Please design the hand-turned screw that locks the tilt of a leg support on an ankle trainer. Take the outer face of the support's side plate as datum. The plate is 3 mm thick, lies behind the datum and has a 6.0 mm hole. In front of it come a 1 mm gap and then the base's wall, 4 mm thick, tapped M8 x 1 in line with that hole.

The screw sits 29 mm from the tilt axis and carries 20 N m, so 690 N sideways. A moving arm passes behind the plate: nothing may stand out there. A star knob 35 mm across turns on the tilt axis, so keep clear of it. Staff work the screw by hand, several times a day, in dry rooms with regular wiping. We need 1,500 a year.

The load crosses from the base's wall to the plate, so the screw needs a thread in one and a plain bearing surface in the other. A 5.7 mm tip enters the 6.0 mm hole with 0.3 mm of play. It is 3 mm long and ends flush with the plate's inner face, clear of the arm. In shear it sees 690 / 25.5 = 27 MPa.

The M8 thread ends in a shoulder that seats on the plate and sets the tip's depth. With a pitch of 1 mm, three turns bring the tip level with the plate's outer face, and a fourth leaves it clear.

The head, for the fingers, is 9 mm across and 7 mm high. Its radius of 4.5 mm leaves 7 mm to the star knob. Its underside stays 2 mm off the base, so that the shoulder seats first. A 6.5 mm relief ends the thread under the head. A smooth rim of this size would give the fingers too little grip, so it has a straight knurl of 0.8 mm pitch: 35 grooves, 0.3 mm deep, 9 mm across when finished.

It is turned from stainless 303 bar, which cuts cleanly and needs no coating on the thread.

The model, in FreeCAD:

```python
"""Index screw. z = 0 is the underside of the head, 7 mm in front of the plate's outer face (the datum); z points outward, away from the plate."""

import FreeCAD as App
import Part
from FreeCAD import Vector

INDEX_HEAD_D = 9
INDEX_HEAD_H = 7
INDEX_KNURL_TEETH = 35  # a pitch of 0.8 round the head
INDEX_KNURL_DEPTH = 0.3
INDEX_THREAD = 8
INDEX_RELIEF_D = 6.5
INDEX_RELIEF_W = 1.6
INDEX_SHANK = 7
INDEX_D = 5.7
PLATE_T = 3


def turned(points):
    """The half section (diameter, z) of a round piece, for revolve."""
    return Part.Face(Part.makePolygon([Vector(d / 2, 0, z) for d, z in points + points[:1]]))


INDEX_L = INDEX_SHANK + PLATE_T

screw = turned([(0, -INDEX_L), (INDEX_D - 1, -INDEX_L), (INDEX_D, 0.5 - INDEX_L), (INDEX_D, -INDEX_SHANK), (INDEX_THREAD - 1.2, -INDEX_SHANK), (INDEX_THREAD, 0.6 - INDEX_SHANK),
                (INDEX_THREAD, -INDEX_RELIEF_W), (INDEX_RELIEF_D, -INDEX_RELIEF_W), (INDEX_RELIEF_D, 0), (INDEX_HEAD_D, 0),
                (INDEX_HEAD_D, INDEX_HEAD_H - 0.6), (INDEX_HEAD_D - 1.2, INDEX_HEAD_H), (0, INDEX_HEAD_H)]).revolve(Vector(0, 0, 0), Vector(0, 0, 1), 360)

# the straight knurl: grooves of 90 degrees, INDEX_HEAD_D across when finished
root = Vector(INDEX_HEAD_D / 2 - INDEX_KNURL_DEPTH, 0, 0)
right = Vector(INDEX_HEAD_D / 2 + 0.05, -INDEX_KNURL_DEPTH - 0.05, 0)
left = Vector(INDEX_HEAD_D / 2 + 0.05, INDEX_KNURL_DEPTH + 0.05, 0)
groove = Part.Face(Part.makePolygon([root, right, left, root])).extrude(Vector(0, 0, INDEX_HEAD_H))
screw = screw.cut([groove.rotated(Vector(0, 0, 0), Vector(0, 0, 1), i * 360 / INDEX_KNURL_TEETH)
                   for i in range(INDEX_KNURL_TEETH)])

result = screw
Part.show(result)
```
